The belt guard of a mower is a large panel of 2 mm mild steel. One M8 screw holds its lower front corner, and engine vibration works at the thin sheet around that screw. The corner needs local reinforcement.

Datum: the screw's axis.
- Panel edges: about 25 mm ahead and 25 mm below.
- Screw: 12 mm long, flange 18 mm across, into a tapped 10 mm plate right behind the panel.
- An arm of the lifting head sweeps past, 3 mm outside the panel's outer face, just ahead of the screw. It must never touch.
- The panel is taken off for every belt change.

Outdoor use, with dust and oil. 400 needed per year.

The sheet is sound everywhere except under this one screw, so a patch there costs less than a thicker panel. It is a second layer of the same 2 mm S235, laser cut and welded to the panel's outside, where it cannot get lost when the guard comes off.

The arm sets the thickness. It passes 3 mm from the panel, and 2 mm of patch leaves 1 mm. The screw then grips 4 mm of steel and still has 8 mm, one diameter, in the tapped plate.

The patch is 46 by 32 mm, against the 18 mm flange, and passes the load to the panel some way from the hole. It lies at 42 degrees, along the diagonal of the panel's corner, shifted 9 mm inward, away from that corner. So it reaches 32 mm from the screw's axis into the body of the panel, where the load comes from, and lies wholly on the panel, nearly 5 mm inside the edges. Shifted 9 mm toward the corner instead, it would end 14 mm from the axis on the loaded side, only 5 mm past the flange; two of its corners would stand some 8 mm past the panel's edges, one of them bare in the arm's path, where a bend of 1 mm makes it touch. The arm can still pass over the patch's front corner at 1 mm, but there the panel backs it. The hole is 9 mm and the corners have a 2 mm radius.

The model, in build123d:

```python
"""Guard doubler."""

import math
from build123d import *

SHEET = 2  # thickness of the panel and of this patch
CLEAR = {3: 3.4, 4: 4.5, 6: 6.6, 8: 9, 10: 11, 12: 13.5, 20: 20.5}  # clearance holes
DOUBLER, DOUBLER_SHIFT, DOUBLER_TURN = (46, 32), -9, -42  # the plate under the guard's front screw, shifted away from the panel's corner
CUT_OUT = Mode.SUBTRACT


def turned(point, angle, about=(0, 0)):
    c, s = math.cos(math.radians(angle)), math.sin(math.radians(angle))
    return (about[0] + c * point[0] - s * point[1], about[1] + s * point[0] + c * point[1])


def polar(r, angle, about=(0, 0)):
    return turned((r, 0), angle, about)


def holes(d, spots):
    with Locations(*spots):
        Circle(d / 2, mode=CUT_OUT)


with BuildPart() as doubler:
    with BuildSketch(Plane.XZ):
        with Locations(polar(DOUBLER_SHIFT, DOUBLER_TURN)):
            RectangleRounded(*DOUBLER, 2, rotation=DOUBLER_TURN)
        holes(CLEAR[8], [(0, 0)])
    extrude(amount=SHEET)

result = doubler.part
```
